- Ties together the two top rails of a small robot frame and keeps them parallel and square. Each frame has two, so 4,000 are needed a year.
- Datum: midway between the rails, x across, z = 0 at the rails' undersides.
- Rails: 5 mm thick, inner faces at x = ±63.5. Each offers one M3 thread, 6.5 mm deep, at x = ±66.
- Moving tracks pass underneath from x = ±50 outward. Everything, screw heads included, must stay above z = -12.
- Load: 20 N hung or set at mid-span, plus the racking of the frame as the robot turns.
- Indoor, dry, with constant vibration.

With a single screw at each end, a plain strip could pivot and let the frame rack. I therefore mill a rebate 0.7 mm deep at both ends. Its shoulders stand 127 mm apart and bear on the rails' inner faces, which holds the bar square.

The bar is 3.04 mm 6061-T6 sheet, 139 x 20 mm. Under the rails 2.34 mm remains for the screw to clamp. The screw holes are 3.6 mm.

The weakest section is at the 10 mm centre hole, where 10 mm of width is left. With 20 N at mid-span the stress is 20 x 132 / 4 / 15.4 = 43 MPa, well below yield.

The outline and all holes, including a pair of 6 mm and a pair of 3 mm, are laser cut, so no die is needed. The rebates run out at the edges, open to the cutter. Tumbling and anodising finish it.

The part in CadQuery (millimetres):

```python
"""Cross bar, the way up it is fitted. Here z = 0 is its own underside, 2.34 mm below the rails' undersides."""

import cadquery as cq

SHEET = 3.04
RAIL_T = 5
BAR_L = 139
BAR_W = 20
REBATE = 0.7  # the rails bear on its shoulders, which keep the frame square
RAIL_X = 66
REBATE_X = RAIL_X - RAIL_T / 2
STANDING = (True, True, False)
BAR_HOLES = [(0, 0, 10)] + [(s * x, y, d) for x, y, d in ((37, 0, 6), (35, 6.5, 3), (RAIL_X, 0, 3.6)) for s in (-1, 1)]

bar = cq.Workplane("XY").box(BAR_L, BAR_W, SHEET, centered=STANDING).edges("|Z").fillet(0.5)
for x, y, d in BAR_HOLES:
    bar = bar.cut(cq.Workplane("XY").moveTo(x, y).circle(d / 2).extrude(SHEET))

rebates = (
    cq.Workplane("XY", origin=(0, 0, SHEET - REBATE))
    .pushPoints([(-BAR_L / 2, 0), (BAR_L / 2, 0)])
    .box(BAR_L - 2 * REBATE_X, BAR_W, REBATE, centered=STANDING)
)

result = bar.cut(rebates)
```
